- A yielding face for a pouch cell sealer: it presses film against a hot metal lip and must give way round tabs 0.2 mm thick.
- Datum: the flat brass face behind it, which spans x = ±175 and y = −2.5 to 17.5, with 2.5 mm chamfers at its two corners on the cell side. It must lie flat on that face, cold and hot.
- Opposite: a metal lip 3 mm wide, y = 14.5 to 17.5, 350 mm long. Before alignment it can be 0.5 mm off either way.
- Screws with 8.5 mm heads on 9 mm washers sit in recesses of 9.5 × 11.5 mm at x = 0 and ±140, y = 9. They must be reachable with the strip in place.
- Nothing past y = 17.5 when cold, as the cell lies there.
- Heat: 200 °C in use, 230 °C in a fault. Heat should pass through it.
- Force: 540 N over 300 mm of lip, 750 N at most.
- Thickness available: 6 mm.
- 200 are needed each year.

Silicone stands the heat and stays soft. Only the zone over the lip should press, so a rib 4 mm wide and 2 mm high runs along the rear edge of a 2 mm sheet. More rubber would give more but hold back more heat.

The rib reaches 1 mm further in than the lip, so a shift of the strip towards the cell still leaves the lip covered. A 0.5 mm shift the other way uncovers 0.5 mm, and alignment has to remove that.

Free to slide, the strip would grow about 350 × 180 × 0.00025 = 16 mm when hot. The sheet is therefore 20 mm wide with a flat back, to be bonded to the brass. Three openings match the screw recesses. They cut 0.25 mm into the rib's inner edge, still 0.75 mm from the lip.

The two corners on the cell side have 2.5 mm chamfers, through sheet and rib, to match the brass. Square corners would overhang the brass chamfers by triangles of 2.5 × 2.5 mm. The lip would press there with no brass behind, which can start the bond peeling. The rib keeps its full width over 345 mm, enough for the 300 mm of lip that carries the force.

Compression moulding forms sheet and rib in one piece. The whole shape lies in one mould plate under a flat lid.

The model, in build123d:

```python
"""Soft strip. Its back lies on z = 0, against the brass face, and the rib points to -z; x and y as on that face."""

from build123d import *

LENGTH = 350
DEPTH = 35
CORNER = 2.5  # as on the brass face
UPPER_LIP = 20
RIB_W = 4
STRIP_T, RIB_H, STRIP_R = 2, 2, 5
SCREW_PITCH, ROW_PITCH = 140, 18
RECESS_W, SLOT_TRAVEL = 9.5, 2
REAR = DEPTH / 2
ROW = ROW_PITCH / 2
SCREWS = [(i * SCREW_PITCH, y) for y in (-ROW, ROW) for i in (-1, 0, 1)]
DOWN = (Align.CENTER, Align.CENTER, Align.MAX)

with BuildPart() as strip:
    with Locations((0, REAR - UPPER_LIP / 2)):
        Box(LENGTH, UPPER_LIP, STRIP_T, align=DOWN)
    fillet(strip.edges().filter_by(Axis.Z).group_by(Axis.Y)[0], STRIP_R)
    with Locations((0, REAR - RIB_W / 2, -STRIP_T)):
        Box(LENGTH, RIB_W, RIB_H, align=DOWN)
    chamfer(strip.edges().filter_by(Axis.Z).group_by(Axis.Y)[-1], CORNER)  # through sheet and rib
    with BuildSketch(), Locations(*SCREWS[3:]):
        SlotCenterToCenter(SLOT_TRAVEL, RECESS_W)  # way in for the rear screws
    extrude(amount=-STRIP_T - RIB_H, mode=Mode.SUBTRACT)

result = strip.part
```
